This plate carries a vacuum valve's gate along the body. Origin: port axis, valve shut; z starts at the plate's gate side.

Four links, 4.76 mm thick, hang on 5 mm pins at x 25.8 and -28.2, y ±74, z 7.1, inserted from the middle outwards. Each brings 1.03 kN. Folded, the gate rests on z 0.

Wheels outside y ±88.5 take the load at x 50.8 and -53.2. Their eccentric shanks, 6 mm thick and 18 long, turn for adjustment at x 51.5 and -52.5, z 8.2. Guide rollers have 7 mm shanks at x 80 and -137, y ±86.05.

A 24 mm crank roller drives it at x -119.5, sweeping y -32 to 53.5. For service, roller and axle, 16.6 mm tall, leave towards -x at y -32, above a wall at z -15.4. The crank passes at z 13.8. A spring block needs M4 threads at x -137, y ±9. Bake: 150 °C. Yearly: 300.

The plate must carry each link's load 25 mm along to a wheel, in the 13.8 mm between gate and crank. I use 12.7 mm 304. Lengthwise bending at the pivot holes is 1.03 kN x 25 mm / 710 mm³ = 36 MPa.

A 150 x 104 mm window saves weight and lets the link pins in from the middle. Slots 5.1 mm wide hold the links upright.

The crank's roller runs in a cross slot 24.1 mm wide and 113.6 mm long, so its sideways swing does not move the carriage. Roller and axle are taller than the 15.4 mm under the plate, so a channel 3 mm deep leads them out beneath the tail.

Rounded ears carry the guide rollers beyond the plate's sides. M4 set screws from below lock the wheel shanks once adjusted; their holes run right through and vent the seats. The plate is milled, held through four 9 mm holes, and its pivots are reamed, since their places set the seal's squeeze.

The part in OpenSCAD (millimetres):

```openscad
// Carriage.

$fn = 96;

EPS = 0.01;

GAP = 38.1;
BAR = 12.7;
INNER = GAP / 2;
BODY_H = 222;
ROOM = BODY_H / 2 - BAR;
GATE_T = 12.7;
GATE_Z = -INNER + 0.05;
LINK_L = 14;
LINK_SHUT = 5;
LINK_FOLDED = 36;
LINK_X = 27;
LINK_Y = 74;
LINK_SLOT = 5.1;
PIN_D = 5;
LINK_LEAN = LINK_L * sin(LINK_SHUT);
LIFT = LINK_L * (cos(LINK_SHUT) - cos(LINK_FOLDED));
GATE_PIN_Z = 8.5;
LINKS = [for (i = [1, -1], j = [1, -1]) [i * LINK_X, j]];
SHAFT_X = -205;
SHAFT_Y = -32;
CRANK_R = 85.5;
CARRIAGE_T = 12.7;
CARRIAGE_Z = GATE_Z + GATE_T + LIFT;
CARRIAGE_Y = 88.5;
CARRIAGE_NOSE = 88;
CARRIAGE_TAIL = -145;
EAR_R = 8;
WINDOW_X = [-85, 65];
WINDOW_Y = 52;
WINDOW_R = 15;
LINK_SLOT_L = 90;
PIVOT_Z = GATE_Z + GATE_PIN_Z + LINK_L * cos(LINK_SHUT);
ROLLER = [9, 24, 7];
AXLE_SHANK = [7, 9];
WHEEL_SHANK = [6, 18];
WHEEL_D = 28.3;
WHEEL_X = 52;
GUIDE_PLAY = 0.25;
// the wheel axles' throw, its angle as set, and the place of its lock
ECCENTRIC = 0.8;
ECCENTRIC_ANGLE = 30;
WHEEL_LOCK = 14.5;
WHEEL_Z = INNER - WHEEL_D / 2;
SHANK_X = ECCENTRIC * cos(ECCENTRIC_ANGLE);
SHANK_Z = WHEEL_Z - ECCENTRIC * sin(ECCENTRIC_ANGLE);
GUIDE_Y = ROOM - ROLLER[1] / 2 - GUIDE_PLAY;
GUIDES_X = [CARRIAGE_NOSE - EAR_R, CARRIAGE_TAIL + EAR_R];
GUIDES = [for (x = GUIDES_X, j = [1, -1]) [x, j * GUIDE_Y]];
WHEELS = [for (i = [1, -1], j = [1, -1]) [i * WHEEL_X - LINK_LEAN, j]];
WHEEL_LOCKS = [for (w = WHEELS) [w[0] + SHANK_X, w[1] * (CARRIAGE_Y - WHEEL_LOCK)]];
YOKE_X = SHAFT_X + CRANK_R;
YOKE_Y = SHAFT_Y + CRANK_R / 2;
YOKE_W = ROLLER[1] + 0.1;
YOKE_L = CRANK_R + YOKE_W + 4;
PASS_W = ROLLER[1] + 3;  // the way out for the crank's roller, under the tail
PASS_DEPTH = 3;
BLOCK_SCREWS = [[EAR_R, 9], [EAR_R, -9]];
CLAMP_HOLES = [for (x = [CARRIAGE_NOSE - 18, YOKE_X + 25], j = [1, -1]) [x, j * 70]];  // hold it on the mill
CORE = [[3, 2.5], [4, 3.3], [5, 4.2], [6, 5], [8, 6.8], [10, 8.5]];

// runs down from the origin
module bore(d, depth) {
    translate([0, 0, -depth])
        cylinder(d = d, h = depth + EPS);
}

module tapped(d, thread, drilled) {
    bore(d, thread);
    bore(lookup(d, CORE), drilled);
}

// overall length l along x, width w
module slot(l, w) {
    hull()
        for (i = [1, -1])
            translate([i * (l - w) / 2, 0])
                circle(d = w);
}

module carriage_outline() {
    difference() {
        // fillets where the ears meet the long sides
        offset(r = -2) offset(delta = 2)
            union() {
                translate([(CARRIAGE_NOSE + CARRIAGE_TAIL) / 2, 0])
                    square([CARRIAGE_NOSE - CARRIAGE_TAIL - 2 * EAR_R, 2 * CARRIAGE_Y], center = true);
                for (x = GUIDES_X)
                    translate([x, 0])
                        rotate(90)
                            slot(2 * GUIDE_Y + 2 * EAR_R, 2 * EAR_R);
            }
        translate([(WINDOW_X[0] + WINDOW_X[1]) / 2, 0])
            offset(r = WINDOW_R)
                square([WINDOW_X[1] - WINDOW_X[0] - 2 * WINDOW_R, 2 * (WINDOW_Y - WINDOW_R)], center = true);
        for (p = CLAMP_HOLES)
            translate(p)
                circle(r = 4.5);
    }
}

difference() {
    linear_extrude(height = CARRIAGE_T)
        difference() {
            carriage_outline();
            translate([YOKE_X, YOKE_Y])
                rotate(90)
                    slot(YOKE_L, YOKE_W);
            for (j = [1, -1])
                translate([0, j * LINK_Y])
                    slot(LINK_SLOT_L, LINK_SLOT);
            for (p = GUIDES)
                translate(p)
                    circle(d = AXLE_SHANK[0]);
            for (p = BLOCK_SCREWS)
                translate([CARRIAGE_TAIL + p[0], p[1]])
                    circle(r = 2);
        }

    // link pins, from the long sides into the window
    for (p = LINKS)
        translate([p[0] - LINK_LEAN, p[1] * CARRIAGE_Y, PIVOT_Z - CARRIAGE_Z])
            rotate([-90 * p[1], 0, 0])
                bore(PIN_D, CARRIAGE_Y - WINDOW_Y + EPS);

    // seats of the wheel axles
    for (p = WHEELS)
        translate([p[0] + SHANK_X, p[1] * CARRIAGE_Y, SHANK_Z - CARRIAGE_Z])
            rotate([-90 * p[1], 0, 0])
                bore(WHEEL_SHANK[0], WHEEL_SHANK[1] + 2);

    for (p = WHEEL_LOCKS)
        translate(p)
            rotate([180, 0, 0])
                tapped(4, SHANK_Z - CARRIAGE_Z, CARRIAGE_T + EPS);  // its far end vents the axle's seat

    translate([CARRIAGE_TAIL - EPS, SHAFT_Y - PASS_W / 2, -EPS])
        cube([YOKE_X - CARRIAGE_TAIL + EPS, PASS_W, PASS_DEPTH + EPS]);
}
```
